This screw closes a machine vise by hand. It turns in the vise's rear wall while a nut travels along it. Datum: the face that pushes on the thrust bearing; plus is towards the handle.

- Thrust bearing: 25 x 42, 4 thick, in a recess 44.5 across that starts at −9.
- Wall: 25 mm bore from +4 to +40.
- Collar outside the wall: M24x1.5, from +40.1 to +62.1, threaded over its last 10 mm. Its M8 set screw bears on the screw at +47.
- Handle: slips on and off, with a 19 mm hexagon 34 deep.
- Nut: threaded for 89 mm, starting 6 mm ahead of its rear face, which travels from −9 to −239. At least 40 mm must stay engaged.
- 85 N m and 34 kN thrust. It must hold with the handle off, and 230 mm must take under 60 turns.
- A clockwise turn drives the nut away from the handle.
- Chips; 1,500 a year.

The thread must be quick and still lock. Tr32x6 needs 38 turns for 230 mm, and its 3.8° lead angle is below the 5.9° of friction in fresh oil. It is left-handed, so a clockwise turn drives the nut away.

I turn it from 42CrMo4 bar bought quenched and tempered, so nothing warps afterwards. The 24.5 mm neck behind the thread carries 34 kN at 72 MPa. The smallest round section, the 21.5 mm relief, sees 44 MPa in torsion.

The thread ends at −54 in a neck of 24.5 mm, just under the root, where the tool runs out. With the nut fully back, 46 mm stays engaged. The tip is at −344, so the nut's whole thread is filled when the jaws are closed.

A 44 mm flange covers the bearing and nearly closes its recess. The relief behind the journal gives the set screw a seat clear of the M24 thread. The hexagon is 33 mm long.

The model, in FreeCAD:

```python
"""Lead screw."""

from math import ceil, cos, pi, radians, sin, tan

import FreeCAD as App
import Part
from FreeCAD import Vector

FIT = 0.05  # running clearance, off the shaft
EDGE = 0.5
THREAD_D, LEAD, ROOT_D, ROOT_W, FLANK = 32, 6, 25, 1.9, 15  # Tr32x6 LH, ISO 2904
SCREW_TIP, THREAD_END, NECK_D = -344, -54, 24.5
FLANGE_D, FLANGE_T, FLANGE_CONE = 44, 8, 2
JOURNAL_D, JOURNAL_L, HEX_AF, HEX_CORNERS, HEX_L = 25, 67, 19, 21.5, 33  # for a 19 mm spanner
COLLAR_THREAD = 24
RELIEF_FROM, RELIEF_TO, RELIEF_D = 41, 51, 21.5


def turned(*profile):
    """Revolves a profile of (radius, z) points about Z."""
    points = [Vector(r, 0, z) for r, z in profile]
    section = Part.Face(Part.makePolygon(points + points[:1]))
    return section.revolve(Vector(0, 0, 0), Vector(0, 0, 1), 360)


SCREW_PROFILE = [(ROOT_D / 2 - EDGE, SCREW_TIP), (THREAD_D / 2, SCREW_TIP + 4), (THREAD_D / 2, THREAD_END - 4), (NECK_D / 2, THREAD_END),
                 (NECK_D / 2, -FLANGE_T - FLANGE_CONE), (NECK_D / 2 + FLANGE_CONE, -FLANGE_T), (FLANGE_D / 2, -FLANGE_T), (FLANGE_D / 2, 0),
                 ((JOURNAL_D - FIT) / 2, 0), ((JOURNAL_D - FIT) / 2, RELIEF_FROM - 1), (RELIEF_D / 2, RELIEF_FROM + 1), (RELIEF_D / 2, RELIEF_TO),
                 (COLLAR_THREAD / 2, RELIEF_TO + 1), (COLLAR_THREAD / 2, JOURNAL_L - 1), (COLLAR_THREAD / 2 - 1, JOURNAL_L),
                 (HEX_CORNERS / 2, JOURNAL_L), (HEX_CORNERS / 2, JOURNAL_L + HEX_L - 2), (HEX_CORNERS / 2 - 2, JOURNAL_L + HEX_L)]

# Thread groove, from one turn below the tip to past the thread's end
out = THREAD_D / 2 + 1
mouth = ROOT_W / 2 + (out - ROOT_D / 2) * tan(radians(FLANK))
groove_profile = Part.makePolygon([Vector(ROOT_D / 2, 0, -ROOT_W / 2), Vector(out, 0, -mouth), Vector(out, 0, mouth),
                                   Vector(ROOT_D / 2, 0, ROOT_W / 2), Vector(ROOT_D / 2, 0, -ROOT_W / 2)])
turns = ceil((THREAD_END - SCREW_TIP) / LEAD) + 1
helix = Part.makeLongHelix(LEAD, turns * LEAD, THREAD_D / 2, 0, True)  # left-handed
groove = Part.Wire(helix.Edges).makePipeShell([groove_profile], True, True)
groove.translate(Vector(0, 0, SCREW_TIP - LEAD))

part = turned((0, SCREW_TIP), *SCREW_PROFILE, (0, JOURNAL_L + HEX_L))
part = part.cut(groove)

# Spanner hexagon, with flats towards +x and -x
hex_radius = (HEX_AF - 2 * FIT) / 2 / cos(pi / 6)
corners = [Vector(hex_radius * cos(radians(a)), hex_radius * sin(radians(a)), JOURNAL_L) for a in range(30, 390, 60)]
hexagon = Part.Face(Part.makePolygon(corners + corners[:1])).extrude(Vector(0, 0, HEX_L))
around_hex = Part.makeCylinder(JOURNAL_D, HEX_L, Vector(0, 0, JOURNAL_L)).cut(hexagon)
part = part.cut(around_hex)

result = part
Part.show(result)
```
